A welding torch's live brass body, carrying 350 A, must be held in an aluminium clamp without touching it electrically, and must return to the same angle each time. From the clamp's mid-height: the clamp is 24 mm high with a 28 mm split bore, in which a 4 mm pin stands 1.3 mm proud at zero height; the body is 22.04 mm across, knurled from -38 to -18, with a 26 mm collar from -52 to -47, and the cable's end begins at +25. The torch enters the clamp from below, works hot among spatter, and is made 1,500 times a year.

The piece must insulate, stand the clamp's squeeze and stay firm when warm. Phenolic laminate does all three and turns well from rod; a thermoplastic would creep under the clamp.

The bore is 22 mm, pressed over the knurl, so body and sleeve can't turn on each other. Below -47 it opens to 26.5 mm to take the collar, and it runs on to -60, 8 mm past it. From that lower end to the clamp is 48 mm of surface, a long path for current across dirt.

In the clamp the outside is 28 mm, a 3 mm wall. It ends at +24, 1 mm short of the cable. Here the path from live brass to the clamp is shortest: 3 mm across the end and 12 mm down, 15 mm in all, and at the keyway only 1.5 mm across the end and 12.1 mm aslant down its side, 13.6 mm in all, still ample for a welding source's hundred volts or so. A 31 mm shoulder at -12 meets the clamp's underside and sets the height. Below it the outside swells to 38 mm.

A keyway 4.03 mm wide and 1.5 mm deep, open at the top, goes over the pin with 0.2 mm to spare in depth and sets the angle. It leaves 1.5 mm of wall. In a keyway of just 4 mm the pin would bind, as a pressed-in 4 mm dowel (m6) is 0.004 to 0.012 mm over size. The extra 0.03 mm leaves it 0.018 to 0.026 mm of play, which lets the torch turn by about a tenth of a degree.

The part in CadQuery (millimetres):

```python
"""Torch insulator."""

import cadquery as cq

PIN_PLAY = 0.03  # across the flanks of a dowel's slot, over the dowel's nominal size
CLAMP_T = 24
CLAMP_BORE = 28
EDGE = 0.5  # chamfer of the sleeve's corners

KEYWAY_WIDTH = 4 + PIN_PLAY
KEYWAY_DEPTH = 1.5
KEYWAY_TOP, KEYWAY_END = 28, -2  # centres of the end mill

# (radius, z), up the outside and down the inside
TORCH_SLEEVE = [
    (15.5 - EDGE, -60),
    (15.6491, -59.5228),  # EDGE along the cone
    (18, -52),
    (19, -43),
    (19, -37),
    (18, -26),
    (15.5, -20),
    (15.5, -CLAMP_T / 2 - EDGE),
    (15.5 - EDGE, -CLAMP_T / 2),
    (CLAMP_BORE / 2, -CLAMP_T / 2),
    (CLAMP_BORE / 2, 24 - EDGE),
    (CLAMP_BORE / 2 - EDGE, 24),
    (11 + EDGE, 24),
    (11, 24 - EDGE),
    (11, -47 + EDGE),
    (11 + EDGE, -47),
    (13.25, -47),
    (13.25, -60 + EDGE),
    (13.25 + EDGE, -60),
]

sleeve = cq.Workplane("XZ").polyline(TORCH_SLEEVE).close().revolve(360, (0, 0), (0, 1))

keyway = (
    cq.Workplane("XZ", origin=(0, -CLAMP_BORE / 2, 0))
    .center(0, (KEYWAY_TOP + KEYWAY_END) / 2)
    .slot2D(KEYWAY_TOP - KEYWAY_END + KEYWAY_WIDTH, KEYWAY_WIDTH, 90)
    .extrude(-KEYWAY_DEPTH)
)

result = sleeve.cut(keyway)
```
